A sheet metal shear needs the main wall of its left side frame, 60 a year, for a workshop floor. Measured outward from the frame's inner face, rearward from the cutting line and up from the floor, it stands on two feet at height 15 mm, meets the table's shoulder plate at 820 and the column's tray at 1120, and runs from the apron's front at -435 to the chute brackets at 255 (two M8, 12 and 32 out, height 490). Eccentric and rod turn inside it, up to 68 out; it carries their shaft's flange bearing at -45, height 292 (spigot 150, four M16 on 177), which a cut pulls up with 39 kN, and a side pad on M20 x 1.5 at 65, height 960, while a key must reach three gib screws from behind, 34 out, at heights 715, 875 and 955.

The wall must carry 39 kN between shaft and table, and house a mechanism 68 mm deep. I bend 10 mm S235 plate to a channel 80 wide and open inward: its web lies 70 out, 2 clear of the moving parts, and its two flanges stiffen it. Through the bearing's bore about 6600 mm² remain, so the mean stress is only 6 N/mm2; the plate is there for stiffness and for thread length.

The blank is laser cut and bent at an inner radius of 15. In front of the column it ends at table height. An arch, up to 62 above the floor, leaves two legs for the two feet.

Bearing bore and threads are finished after the frame is welded, because welding would pull them out of line. Three 14 mm holes in the rear flange let a key through to the gib screws. Free edges are broken by 0.5 for the hands.

The model, in OpenSCAD:

```openscad
// Left side wall.

$fn = 96;

EDGE_BREAK = 0.5;  // the chamfer on cut edges that a hand meets
FRAME_W = 80;
WALL = 10;
WALL_BEND = 15;
POCKET = FRAME_W - WALL;
FRONT = -435;
COLUMN_FRONT = -45;
REAR = 255;
TABLE_Z = 820;
COLUMN_TOP = 1120;
ARCH_Y = [-305, 115];
ARCH_Z = 62;
ARCH_R = 10;
FOOT_T = 15;
SLIDER_W = 130;
SIDE_PAD_AT = [SLIDER_W / 2, 960];
UPPER_GIB = [220, 80];
UPPER_GIB_Z = 915;
SHORT_GIB_Z = 715;
REAR_ADJUSTER_Z = [SHORT_GIB_Z, UPPER_GIB_Z - UPPER_GIB[1] / 2, UPPER_GIB_Z + UPPER_GIB[1] / 2];
ADJUSTER_X = 34;
ADJUSTER_D = 20;
PLUG_D = 14;
SHAFT_Y = -45;
SHAFT_Z = 292;
BEARING_SPIGOT = 150;
BEARING_CIRCLE = 177;
BRACKET_Z = 490;
BRACKET_SCREW_X = [12, 32];

eps = 0.01;

// A hole through the side, at (y, z).
module drill_side(at, d) {
    translate([POCKET - eps, at[0], at[1]])
        rotate([0, 90, 0])
            cylinder(d = d, h = WALL + 2 * eps);
}

// A hole through the rear flange, at (x, z).
module drill_rear(at, d) {
    translate([at[0], REAR + eps, at[1]])
        rotate([90, 0, 0])
            cylinder(d = d, h = WALL + 2 * eps);
}

// Extrudes a section drawn in (y, z).
module along_x(start, length) {
    translate([start, 0, 0])
        rotate([90, 0, 90])
            linear_extrude(length)
                children();
}

module bend_circles(radius) {
    bend = WALL_BEND + WALL;
    for (y = [FRONT + bend, REAR - bend])
        translate([FRAME_W - bend, y])
            circle(radius);
}

// The section of the bent sheet, with the flange ends chamfered.
module bent() {
    c = EDGE_BREAK;
    inside = [FRONT + WALL, REAR - WALL];
    difference() {
        hull() {
            bend_circles(WALL_BEND + WALL);
            polygon([[0, FRONT + c], [c, FRONT], [c, REAR], [0, REAR - c]]);
        }
        hull() {
            bend_circles(WALL_BEND);
            translate([-eps, inside[0]])
                square([1, inside[1] - inside[0]]);
        }
        polygon([
            [c, inside[0]],
            [-eps, inside[0] - c - eps],
            [-eps, inside[1] + c + eps],
            [c, inside[1]]
        ]);
    }
}

// The space in front of the column, with the column's outer edge chamfered.
module shoulder() {
    translate([0, 0, TABLE_Z])
        linear_extrude(COLUMN_TOP - TABLE_Z + eps)
            polygon([
                [-eps, FRONT - eps],
                [FRAME_W + eps, FRONT - eps],
                [FRAME_W + eps, COLUMN_FRONT + EDGE_BREAK + eps],
                [FRAME_W - EDGE_BREAK, COLUMN_FRONT],
                [-eps, COLUMN_FRONT]
            ]);
}

module arch_section(grow = 0) {
    hull()
        for (y = [ARCH_Y[0] + ARCH_R, ARCH_Y[1] - ARCH_R], z = [ARCH_R, ARCH_Z - ARCH_R])
            translate([y, z])
                circle(ARCH_R + grow);
}

// The arch between the feet, chamfered on both faces of the sheet.
module arch() {
    along_x(POCKET - eps, WALL + 2 * eps) arch_section();
    hull() {
        along_x(POCKET - eps, eps) arch_section(EDGE_BREAK);
        along_x(POCKET + EDGE_BREAK, eps) arch_section();
    }
    hull() {
        along_x(FRAME_W - EDGE_BREAK - eps, eps) arch_section();
        along_x(FRAME_W, eps) arch_section(EDGE_BREAK);
    }
}

module side_wall() {
    difference() {
        translate([0, 0, FOOT_T])
            linear_extrude(COLUMN_TOP - FOOT_T)
                bent();
        shoulder();
        arch();
        drill_side([SHAFT_Y, SHAFT_Z], BEARING_SPIGOT, $fn = 192);
        for (a = [45, 135, 225, 315])
            drill_side([SHAFT_Y + BEARING_CIRCLE / 2 * cos(a), SHAFT_Z + BEARING_CIRCLE / 2 * sin(a)], 16);
        for (z = REAR_ADJUSTER_Z)
            drill_rear([ADJUSTER_X, z], PLUG_D);
        for (x = BRACKET_SCREW_X)
            drill_rear([x, BRACKET_Z], 8);
        drill_side(SIDE_PAD_AT, ADJUSTER_D);
    }
}

mirror([1, 0, 0])
    side_wall();
```
